This side member joins a raft's solar array to its mast and lets its slope be set by hand from 5 to 20 degrees. The mast offers a flat face with two M10 bolts: the pivot, and a lock bolt 65 mm straight below it. Measured from the pivot along and square to the panels, two aluminium rails of 40 x 30 mm box section lie with their centres 300 mm up and down the slope and their tops 120 mm above the pivot. They are to be fixed to this part for good. The array must drop onto its pivots ready assembled, yet be unable to lift off once locked. A gale can load this part with 450 N at either rail, up or down. The yearly need is 200, for use outdoors.

All the functions lie in one plane, so a flat 6 mm 6061 plate, laser cut, does the whole job. At either end it butts against a rail's inner side, 280 mm from the pivot. There it is 24 mm deep, 3 mm inside the rail's height at top and bottom for the weld.

The pivot sits in an open slot, 10.5 mm wide and flared to 17 mm at its mouth, so the array can be hooked on. The lock bolt runs in a curved slot of 65 mm radius. Its ends are the 5 and 20 degree stops, and with the bolt in it the hook can't leave the pivot.

The arm is worst loaded where it runs into the deep middle, 112 mm from the pivot. It is 33 mm deep there: 450 x 188 / (6 x 33² / 6) = 78 MPa, in metal well away from the softened weld.

The part in CadQuery (millimetres):

```python
"""Array cheek. Once the lock bolt is in its curved slot, the hook can't leave the pivot."""

import math

import cadquery as cq

TILT_MIN, TILT_MAX = 5, 20  # no steeper than the floats bear in a gale
LOCK_R = 65  # from the pivot bolt to the lock bolt
BAR_W = 40
BAR_H = 30
MODULE_W0 = 120  # underside of the modules
ARRAY_RAIL_U = 300
CHEEK_T, CHEEK_R, CHEEK_LAND = 6, 88, 3
CHEEK_FRONT = [(-140, 82), (-96, 55)]
CHEEK_REAR = [(72, 52), (112, 84)]
CHEEK_ARC = (172, 298)  # where the round lobe begins and ends, in degrees
SLOT_W = 10.5
HOOK_ANGLE, HOOK_FLARE, HOOK_MOUTH = 285, 12, 18  # the open slot by which a cheek drops onto its pivot bolt


def polar(r, angle):
    return r * math.cos(math.radians(angle)), r * math.sin(math.radians(angle))


hook = [(0, SLOT_W / 2), (CHEEK_R - HOOK_FLARE, SLOT_W / 2), (CHEEK_R + 1, HOOK_MOUTH / 2)]
end = ARRAY_RAIL_U - BAR_W / 2
top, low = MODULE_W0 - CHEEK_LAND, MODULE_W0 - BAR_H + CHEEK_LAND

lobe = [polar(CHEEK_R, a) for a in (CHEEK_ARC[0], sum(CHEEK_ARC) / 2, CHEEK_ARC[1])]
rounded = [*CHEEK_FRONT, *CHEEK_REAR, lobe[2]]
outline = (
    cq.Workplane("XY")
    .moveTo(*lobe[0])
    .threePointArc(lobe[1], lobe[2])
    .polyline(
        [*CHEEK_REAR, (end, low), (end, top), (-end, top), (-end, low), *CHEEK_FRONT],
        includeCurrent=True,
    )
    .close()
    .extrude(CHEEK_T)
    .edges("|Z")
    .filter(lambda e: any(math.dist((e.Center().x, e.Center().y), p) < 0.01 for p in rounded))
    .fillet(25)
)

pivot = cq.Workplane("XY").circle(SLOT_W / 2).extrude(CHEEK_T)
hook_slot = (
    cq.Workplane("XY")
    .polyline([(x, -y) for x, y in hook] + hook[::-1])
    .close()
    .extrude(CHEEK_T)
    .rotate((0, 0, 0), (0, 0, 1), HOOK_ANGLE)
)

a0, a1 = 270 - TILT_MAX, 270 - TILT_MIN
r_in, r_out = LOCK_R - SLOT_W / 2, LOCK_R + SLOT_W / 2
lock_slot = (
    cq.Workplane("XY")
    .moveTo(*polar(r_out, a0))
    .threePointArc(polar(r_out, (a0 + a1) / 2), polar(r_out, a1))
    .tangentArcPoint(polar(r_in, a1), relative=False)
    .threePointArc(polar(r_in, (a0 + a1) / 2), polar(r_in, a0))
    .tangentArcPoint(polar(r_out, a0), relative=False)
    .close()
    .extrude(CHEEK_T)
)

result = outline.cut(pivot).cut(hook_slot).cut(lock_slot)
```
